- Two of these hold a valve box on the round mast of a lifting arm, one above the other.
- The box is sheet steel, 300 wide and 400 high. Its back has holes for M8 at 110 mm each side of its middle, in two rows 300 mm apart.
- The screws come from inside the box and reach 9 mm behind its back. An M8 nut is 6.8 mm high and would leave only 2 mm of that for the part.
- On the mast, a horizontal plate 7.94 thick and 120 wide ends behind each row, ready for welding.
- Between the mast's surface and the box's back there are 27 mm.
- The filled box weighs about 15 kg.
- From the front, nothing should show beside the box.
- 120 a year.

With the screws too short for nuts, the bar itself has to carry the threads. A strip of 7.94 mm S235 gives an M8 screw six turns, and the screw's 9 mm reaches right through it. Fifteen kilograms on four screws asks far less than that.

The strip is 260 long: the two threads are 220 apart, and 16 mm of steel remains beyond each. It stays 20 mm inside the box's edge on both sides, so it can't be seen. At 40 mm high it gives the weld room above and below the mast's plate, and the box a flat seat. Behind it, 19 mm is left to the mast.

It is laser-cut with rounded corners and then tapped. Bar stock would do as well, but the neighbouring plate is the same thickness, so both come off one sheet.

The model, in build123d:

```python
"""Box bar."""

from functools import cache
from build123d import *

T8 = 7.94
BOX_SCREWS = [(x, y) for x in (-110, 110) for y in (-150, 150)]
BOX_BAR = (260, 40)


def holes(points, d):
    """Round holes in the open sketch."""
    with Locations(*points):
        Circle(d / 2, mode=Mode.SUBTRACT)


def rect_plate(width, height, thickness, corner, *patterns):
    with BuildPart() as plate:
        with BuildSketch():
            RectangleRounded(width, height, corner)
            for points, d in patterns:
                holes(points, d)
        extrude(amount=thickness)
    return plate.part


@cache
def make_box_bar():
    return rect_plate(*BOX_BAR, T8, 6, ([(x, 0) for x, y in BOX_SCREWS if y > 0], 8))


result = make_box_bar()
```
